- Coloured trim that closes an opening in the front of a pool robot, below its carrying recess. It carries no lifting load, only hand pressure.
- Datum: middle of the opening's lower edge; x across, y rearward, z up, in mm.
- Opening: half width 75 at z 0, growing to 90 at z 42.5; lower corners of 5 radius; it narrows rearward by 0.6° a side. The upper shell closes it at z 32.2.
- Surrounding face, as (y,z): at x 0 (0,0) (4,16.5) (11,26) (20,34.5); at x 72 (3,0) (7.8,16.5) (15.8,26) (25.5,34).
- Two upright tabs behind it: front faces at y 12.5, 2.8 thick, with 3.2 holes at x ±50, z 7.5.
- Sun, chlorinated and salt water.
- 20,000 a year; its front is a show face.

The band has to sit evenly in a curved face and hide its fixings. ASA keeps its colour in the sun, and a polished two-plate mould that opens toward the front keeps ejector marks off the show face.

- The skin follows the surrounding face, stands 0.5 mm proud of it and is 2.4 mm thick. The step hides small mismatches between the two mouldings.
- A gap of 0.3 mm runs all round.
- Two 6.4 mm bosses reach back to the tabs and take 2.9 mm screws from behind. Past the 2.8 mm tab, a 9.5 mm screw has 6.7 mm in the boss. The pilot is 7.6 mm deep and leaves about 2 mm under the show face.
- The bosses' walls are 2.05 mm, 85% of the skin, where about 60% is the limit, and on a plain skin they would leave sink marks on the polished front. Walls at the limit would make the bosses 5.2 mm across, less than twice the screw, and they could split. So a ring 0.7 mm deep and 1.5 mm wide is sunk into the back of the skin round the foot of each boss, and leaves 1.7 mm of skin there. It takes out π x 8.1 x 1.5 x 0.7 = 27 mm³, about what the boss's wall holds beyond the limit in the 2.4 mm next to the skin.
- Near the top the skin leans back, so a level cut would leave a sharp rear corner. An arc in plan cuts that corner off, out of sight behind the seam.

The part in build123d (millimetres):

```python
"""Handle band. The brief's datum lies at (0, -95, 149.5) here; the axes run the same way."""

import math
from functools import cache
from build123d import *

DRAFT = 0.6
GAP = 0.3  # seams and running fits
SMALL_PILOT = 2.3
SMALL_BOSS = 6.4
HULL = [
    [(40, -98, 10), (40, -98, 135), (40, -92, 164), (40, -90, 168), (40, -78, 183), (40, -72, 185), (40, -20, 197), (30, 100, 230)],
    [(105, -93, 10), (105, -93, 135), (105, -85, 164), (105, -82, 168), (102, -67, 183), (101, -61, 184), (95, -15, 195), (60, 105, 230)],
    [(146, -84, 10), (146, -84, 130), (146, -70, 164), (145, -67, 168), (140, -45, 185), (137, -40, 186), (120, -8, 194), (70, 110, 230)],
    [(164, -76, 10), (163, -76, 128), (162, -57, 164), (162, -53, 168), (160, -25, 189), (155, -21, 190), (135, 2, 196), (75, 115, 230)],
    [(165, 0, 10), (164, 0, 128), (163, 0, 160), (162.7, 0, 170), (162, 2, 193), (157, 2, 194), (140, 12, 198), (78, 120, 230)],
    [(165, 55, 10), (163.5, 55, 125), (163, 55, 150), (162.4, 55, 170), (160, 55, 200), (155, 55, 206), (140, 55, 209), (80, 130, 230)],
    [(165, 115, 10), (163.5, 115, 112), (163, 115, 132), (159, 115, 142), (153, 115, 180), (147, 115, 219), (134, 115, 220), (80, 150, 230)],
    [(167, 185, 10), (164, 185, 150), (163, 185, 178), (152, 185, 188), (140, 185, 194), (135, 185, 225), (126, 185, 226), (78, 185, 230)],
    [(168, 255, 10), (165, 255, 170), (164, 255, 199), (148, 255, 208), (130, 255, 209), (126, 255, 228), (118, 255, 229), (72, 230, 230)],
    [(167, 318, 10), (164, 316, 150), (162, 314, 183), (146, 308, 194), (124, 302, 199), (119, 298, 228), (112, 294, 229), (66, 250, 230)],
    [(164, 345, 10), (161, 340, 150), (158, 336, 174), (142, 325, 184), (122, 315, 191), (116, 313, 228), (110, 306, 229), (60, 260, 230)],
    [(118, 323, 10), (118, 320, 150), (116, 318, 170), (112, 316, 180), (108, 315, 191), (104, 313, 228), (100, 306, 229), (50, 262, 230)],
    [(90, 323, 10), (90, 320, 150), (90, 318, 170), (90, 316, 180), (90, 315, 191), (90, 313, 228), (88, 306, 229), (40, 262, 230)],
]
SEAM = [(-120, 181, 0), (-60, 182, 200), (5, 189, 90), (72, 178, 60), (108, 112, 8), (195, 172, 200), (262, 192, 90), (322, 164, 20), (370, 171, 0)]
BAND = [(75, 149.5, 5), (90, 192, 0)]
BAND_T, BAND_PROUD = 2.4, 0.5
BAND_SCREW, BAND_SEAT = (50, 157), -82.5
BAND_LAND, BAND_LAND_R = -76.8, 430
RELIEF, RELIEF_D = 0.7, 9.7  # depth and outside of the ring round each boss's foot, 1.5 wide there
SIDE = Plane.YZ  # sketches in (y, z), depth along x
FACING = Plane.XZ  # sketches in (x, z), depth along -y


def slope(length, angle=DRAFT):
    return abs(length) * math.tan(math.radians(angle))


def bends(corners):
    """For each corner: its place, the directions in and out, the angle between them, and its radius."""
    points = [Vector(c[0], c[1]) for c in corners]
    for a, b, c, corner in zip(points[-1:] + points[:-1], points, points[1:] + points[:1], corners):
        u, v = (b - a).normalized(), (c - b).normalized()
        yield b, u, v, math.atan2(u.cross(v).Z, u.dot(v)), corner[2] if len(corner) > 2 else 0


def grown(corners, grow):
    """The corners (u, v) or (u, v, radius) of a closed outline, moved outward by grow."""
    sense = math.copysign(1, sum(turn for _, _, _, turn, _ in bends(corners)))
    moved = []
    for at, u, v, turn, radius in bends(corners):
        at += Vector(u.Y + v.Y, -u.X - v.X) * (sense * grow / (1 + u.dot(v)))
        moved.append((at.X, at.Y, radius and max(radius + grow * math.copysign(1, turn * sense), 0.2)))
    return moved


def outline(corners, grow=0.0):
    """A closed outline of lines and tangent arcs."""
    stops = []
    for (_, u, v, turn, _), (x, y, radius) in zip(bends(corners), grown(corners, grow)):
        at, leg = Vector(x, y), radius * math.tan(abs(turn) / 2)
        stops.append((at - u * leg, at + (v - u).normalized() * (radius / math.cos(turn / 2) - radius), at + v * leg) if radius else (at,))
    edges = []
    for here, there in zip(stops, stops[1:] + stops[:1]):
        edges += [Edge.make_three_point_arc(*here)] if len(here) > 1 else []
        edges += [Edge.make_line(here[-1], there[0])] if (here[-1] - there[0]).length > 1e-6 else []
    return Wire(edges)


def whole(half):
    """Half an outline, and its mirror image across u = 0."""
    return half + [(-c[0], *c[1:]) for c in reversed(half)]


def both(places):
    """Places, and their mirror images across x = 0."""
    return places + [(-p[0], *p[1:]) for p in places if p[0]]


def prism(corners, start, end, on=Plane.XY, grow=0.0, draft=0.0):
    """An outline extruded from start to end, narrowing by the draft angle (widening, if that is negative)."""
    first = on.offset(start) * outline(corners, grow)
    if not draft:
        return Solid.extrude(Face(first), on.z_dir * (end - start))
    return Solid.make_loft([first, on.offset(end) * outline(corners, grow - slope(end - start, draft))], ruled=True)


def turned(profile, on=Plane.XY, angle=360):
    """An outline of (radius, height) revolved about the plane's normal; less than a turn lies evenly about its x axis."""
    return on * Solid.revolve(Face(Plane.XZ * outline(profile)).rotate(Axis.Z, 0 if angle == 360 else -angle / 2), angle, Axis.Z)


def post(d, start, end, at=(0, 0), on=Plane.XY, draft=DRAFT):
    """A round boss or core pin, d across at start and narrowing toward end."""
    return turned([(0, start), (d / 2, start), (d / 2 - slope(end - start, draft), end), (0, end)], on.shift_origin(on.from_local_coords((*at[:2], 0))))


def bore(d, start, end, at=(0, 0), on=Plane.XY, lead=0.0, draft=0.0):
    """A plain hole from its mouth at start, with a lead-in chamfer."""
    way = math.copysign(1, end - start)
    mouth = [(d / 2 + lead, start), (d / 2, start + way * lead)] if lead else [(d / 2, start)]
    return turned([(0, start), *mouth, (d / 2 - slope(end - start, draft), end), (0, end)], on.shift_origin(on.from_local_coords((*at[:2], 0))))


def over(line, lift=0.0):
    return prism(line + [(line[-1][0], 340), (line[0][0], 340)], -250, 250, SIDE, -lift)


def cut(*solids):
    add(solids, mode=Mode.SUBTRACT)


def keep(solid):
    add(solid, mode=Mode.INTERSECT)


def sculpt(rings, wall=0.0):
    """A smooth, symmetric solid of quadratic patches. Each ring is half a control polygon, from the middle outward, and is closed by a straight line; the first and last are flat. wall moves the skin inward."""
    net = [[Vector(-x, y, z) for x, y, z in reversed(ring)] + [Vector(p) for p in ring] for ring in rings]
    rows, columns = len(net), len(net[0])
    centre = sum((p for ring in net for p in ring), Vector()) / (rows * columns)
    facets = {(i, j): (net[i + 1][j + 1] - net[i][j]).cross(net[i][j + 1] - net[i + 1][j]) for i in range(rows - 1) for j in range(columns - 1)}
    sense = math.copysign(1, sum(n.dot(centre - net[i][j]) for (i, j), n in facets.items()))

    def inward(i, j):
        normals = [facets[a, b].normalized() * sense for a in (i - 1, i) for b in (j - 1, j) if (a, b) in facets]
        mean = sum(normals, Vector()).normalized()
        step = mean * (wall * len(normals) / sum(n.dot(mean) for n in normals))
        if i in (0, rows - 1):
            flat = (net[i][0] - net[i][columns // 2]).cross(net[i][-1] - net[i][columns // 2]).normalized()
            level = sum((facets[min(i, rows - 2), b].normalized() * sense).dot(flat) for b in range(columns - 1)) / (columns - 1)
            step += flat * (wall * level - step.dot(flat))
        return net[i][j] + step

    def spans(points):
        knees = [points[0], *((p + q) / 2 for p, q in zip(points[1:-2], points[2:-1])), points[-1]]
        return list(zip(knees, points[1:-1], knees[1:]))

    arcs = [spans(ring) + [(ring[-1], (ring[-1] + ring[0]) / 2, ring[0])] for ring in ([inward(i, j) for j in range(columns)] for i in range(rows))]
    patches = [Face.make_bezier_surface(patch) for strip in zip(*arcs) for patch in zip(*(spans(rail) for rail in zip(*strip)))]
    return Solid(Shell(patches + [Face(Wire([Edge.make_bezier(*arc) for arc in arcs[i]])) for i in (0, -1)]))


@cache
def hull(wall=0.0):
    return sculpt(list(zip(*HULL)), wall)


def band_opening(grow=0.0, back=-50):
    return prism(whole(BAND), 110, -back, FACING, grow + slope(15), DRAFT)


def band_land(grow=0.0):
    """All that lies behind an arc in plan, which blunts the band's upper edge inside the seam"""
    return bore(2 * (BAND_LAND_R + grow), BAND_SCREW[1], BAND[-1][1], (0, BAND_LAND + BAND_LAND_R))


with BuildPart() as band:
    add(hull(-BAND_PROUD))
    keep(band_opening(-GAP) - over(SEAM, -GAP))
    bosses = [post(SMALL_BOSS, -BAND_SEAT, 100, at, FACING, -DRAFT) for at in both([BAND_SCREW])]
    # Rings sunk into the back of the skin round the bosses keep sink marks off the front
    rings = [post(RELIEF_D, 2 - BAND_SEAT, 100, at, FACING) & hull(BAND_T - BAND_PROUD - RELIEF) for at in both([BAND_SCREW])]
    cut(hull(BAND_T - BAND_PROUD).fuse(*rings).cut(*bosses))
    cut(band_land())
    cut(*[bore(SMALL_PILOT, -BAND_SEAT, 7.6 - BAND_SEAT, at, FACING, 0.4) for at in both([BAND_SCREW])])

result = band.part
```
